Two rollers carry a pool robot and scrub the floor under it. Each roller's tube is covered by six equal brush pieces, and this is one of them.
- Tube: 56 mm outside diameter, 3 mm wall, its axis 42 mm above the floor.
- Wheel flanges leave 298 mm of length. On two opposite sides of the tube, under the middle of a piece, each wheel has a key 8 mm wide that reaches 4 mm further in and stands up to 0.6 mm out of the tube.
- Each piece has 60° of the tube and a row of six 4 mm holes, at 48 mm pitch. The row's middle is 4 mm off the tube's middle.
- The floor pushes with up to 10 N along the direction of travel.
- The owner replaces a piece by hand, without taking the roller out.
- Tiles and liners mustn't be scratched.
- Our moulds open straight.
- Chlorinated water; 240,000 a year.

Soft fins both scrub and act as tyres, and the piece has to button on by hand, so it is injection moulded in TPE.

A curved back, 3 mm thick and 297 mm long, lies on the tube with 0.6 mm between neighbours. Four rows of fins rise 11 mm from it to the 42 mm radius, tapering from 2.8 to 1 mm. Rows of 27 short tabs alternate with rows of nine long blades: the tabs flex into joints, the blades sweep.

Six 4.1 mm studs go through the tube's wall, each with a 4.9 mm barb and a tapered tip. A push of 10 N at the tips, 14 mm above the tube, tries to lift an edge about 14 mm away from the studs. That pulls with 10 N in all, under 2 N a stud.

The outer fins lean 22.5° against the mould's opening, but they are soft enough to strip out. The offset row of studs means that the piece fits one way only.

A plain back would ride up on the wheels' keys: on two of the six pieces, each end overlaps a key by 3.5 mm in length and up to 0.6 mm in height. So the back has a recess in its underside at the middle of each end, 1 mm deep, 5 mm long and 10 mm wide. That clears a key by at least 0.4 mm in height, 1.5 mm in length and 1 mm on each side. All six pieces have the recesses, so any piece fits any place on the tube.

CAD program (CadQuery, mm):

```python
"""Brush. One strip, on +X of the tube's axis: rows of fins on a curved back, and a row of barbed studs under it."""

import math
import cadquery as cq

BRUSH_D, BRUSH_L, BRUSH_BACK, BRUSH_ROWS, FIN_ROOT, FIN_TIP = 84, 297, 3, 24, 2.8, 1
BRUSH_STRIPS, BRUSH_SEAM = 6, 0.6
BRUSH_STUDS, BRUSH_STUD_D, BRUSH_STUD_PITCH, BRUSH_STUD_SHIFT = 6, 4, 48, 4  # each strip is buttoned on, fits one way only, and is changed in place
TABS, TAB_GAP, BLADES, BLADE_GAP = 27, 3.5, 9, 1.5  # rows of short tabs and of long blades take turns
RECESS_H, RECESS_W, RECESS_L = 1, 10, 5  # under each end of the back, over a wheel's key
TUBE_D = 56
TUBE_WALL = 3

ROW_ANGLE, STRIP_ANGLE = 360 / BRUSH_ROWS, 360 / BRUSH_STRIPS
STUDS = [(k - (BRUSH_STUDS - 1) / 2) * BRUSH_STUD_PITCH + BRUSH_STUD_SHIFT for k in range(BRUSH_STUDS)]

r, root, shank, neck = TUBE_D / 2, TUBE_D / 2 + BRUSH_BACK, BRUSH_STUD_D / 2 + 0.05, TUBE_WALL + 0.2
rows, arc = BRUSH_ROWS // BRUSH_STRIPS, STRIP_ANGLE - math.degrees(BRUSH_SEAM / r)

brush = (
    cq.Workplane("XZ")
    .moveTo(r + BRUSH_BACK / 2, 0)
    .rect(BRUSH_BACK, BRUSH_L)
    .revolve(arc, (0, 0, 0), (0, 1, 0))
    .rotate((0, 0, 0), (0, 0, 1), -arc / 2)
)

for count, gap, first in ((TABS, TAB_GAP, 0), (BLADES, BLADE_GAP, 1)):
    step = BRUSH_L / count
    fin = (
        cq.Workplane("XY")
        .polyline([(root - 0.5, -FIN_ROOT / 2), (BRUSH_D / 2, -FIN_TIP / 2), (BRUSH_D / 2, FIN_TIP / 2), (root - 0.5, FIN_ROOT / 2)])
        .close()
        .extrude((step - gap) / 2, both=True)
    )
    row = cq.Workplane("XY").pushPoints([(0, 0, (k + 0.5) * step - BRUSH_L / 2) for k in range(count)]).eachpoint(fin)
    for j in range(first, rows, 2):
        brush = brush.union(row.rotate((0, 0, 0), (0, 0, 1), (j - (rows - 1) / 2) * ROW_ANGLE))

stud = (
    cq.Workplane("XY")
    .polyline([(r + 1, 0), (r + 1, shank), (r - neck, shank), (r - neck - 0.4, shank + 0.4), (r - neck - 3, shank - 0.8), (r - neck - 3, 0)])
    .close()
    .revolve(360, (0, 0, 0), (1, 0, 0))
)
brush = brush.union(cq.Workplane("XY").pushPoints([(0, 0, z) for z in STUDS]).eachpoint(stud))

recesses = (
    cq.Workplane("XY")
    .pushPoints([(r, 0, BRUSH_L / 2), (r, 0, -BRUSH_L / 2)])
    .box(2 * RECESS_H, RECESS_W, 2 * RECESS_L)  # half of each box lies in the back
)
result = brush.cut(recesses)
```
